Closes the rear end of a toy's felt pen for good, over the ink reservoir.

- Measured from the barrel's rear rim, down the bore:
  - bore 6.7 mm at the rim, narrowing 0.8° a side
  - groove 0.15 mm deep, centred 2.5 mm down, with 0.6 mm ramps
  - ink reservoir, 5.2 mm thick, begins 5 mm down
- The barrel is PP, 8.2 mm outside; the plug should not stand out past it.
- Pressed in once on the filling line. A child must not be able to pull it out, as it is a small part.
- The pen stands upright in use with this end on top, indoors.
- 80,000 a year.

A plug that goes in once and stays needs a tight fit and a snap, and no way to undo it. I mould it in PP like the barrel.

The spigot is 5 mm long and follows the bore's taper, 0.08 mm oversize on the diameter. Its ring drops into the barrel's groove, and its end shuts the reservoir in. A small chamfer starts it in the bore.

The head is 8 mm across, just inside the barrel's 8.2, and 5.5 mm high. It tapers and has a 1.2 mm rounded top, so fingers find little to pull on.

A hollow from below leaves a wall of about 1 mm in the spigot and 1.6 mm in the head. That avoids a thick lump that would sink, and lets the spigot give as it goes in. The snap ring would lock the part in a mould that opens along the axis, so the halves part lengthwise and a slide forms the hollow.

The model, in CadQuery:

```python
"""Pen plug, drawn with z = 0 on the barrel's rear rim and the spigot below it. BARREL_TOP, PEN_L and PLUG_BEAD_Z are heights from the tip of the pen's cap."""

import math
import cadquery as cq

PRESS = 0.08  # interference on the diameter of a fit that is pressed in the factory
TAPER = 0.8  # degrees a side, of the barrel's bore and of the spigot that follows it
LEAD_IN = 0.3
DRAFT = 0.5  # ribs, bosses and cores
WALL_DRAFT = 1
BARREL_TOP = 89.5
PEN_L = 95
BARREL_BORE = 6.7
BARREL_SEAT = 5
PLUG_D, PLUG_WALL, PLUG_R = 8, 0.9, 1.2
PLUG_BEAD, PLUG_BEAD_Z, PLUG_RAMP = 0.15, 87, 0.6


def lean(height, degrees):
    return height * math.tan(math.radians(degrees))


def turned(*outline):
    """A solid of revolution about z from (radius, z) corners."""
    return cq.Workplane("XZ").polyline(outline).close().revolve(360, (0, 0), (0, 1))


def snap_seat(r, top, foot, ring_z, ring, ramp):
    """Corners of a tapered seat, going up to radius r at top, with a snap ring or its groove at ring_z."""
    wall = lambda z, out=0: (r - lean(top - z, TAPER) + out, z)
    return [wall(foot), wall(ring_z - ramp), wall(ring_z, ring), *[wall(z) for z in sorted({min(ring_z + ramp, top), top})]]


PLUG_SEAT = snap_seat(BARREL_BORE / 2, BARREL_TOP, BARREL_TOP - BARREL_SEAT, PLUG_BEAD_Z, PLUG_BEAD, PLUG_RAMP)


def plug_hollow():
    r, depth = PLUG_SEAT[0][0] - PLUG_WALL, BARREL_SEAT + PEN_L - BARREL_TOP - PLUG_R
    top = depth - BARREL_SEAT
    hollow = turned((0, -BARREL_SEAT), (r, -BARREL_SEAT), (r - lean(depth, DRAFT), top), (0, top))
    return hollow.faces(">Z").edges().fillet(PLUG_WALL / 2)


head, spigot = PEN_L - BARREL_TOP, [(r + PRESS / 2, z - BARREL_TOP) for r, z in PLUG_SEAT]
plug = (
    turned((0, 0), (PLUG_D / 2, 0), (PLUG_D / 2 - lean(head, 2 * WALL_DRAFT), head), (0, head))
    .faces(">Z").edges().fillet(PLUG_R)
    .union(turned((0, -BARREL_SEAT), *spigot, (0, 0)))
    .faces("<Z").edges().chamfer(LEAD_IN / 2)
    .cut(plug_hollow())
)

result = plug
```
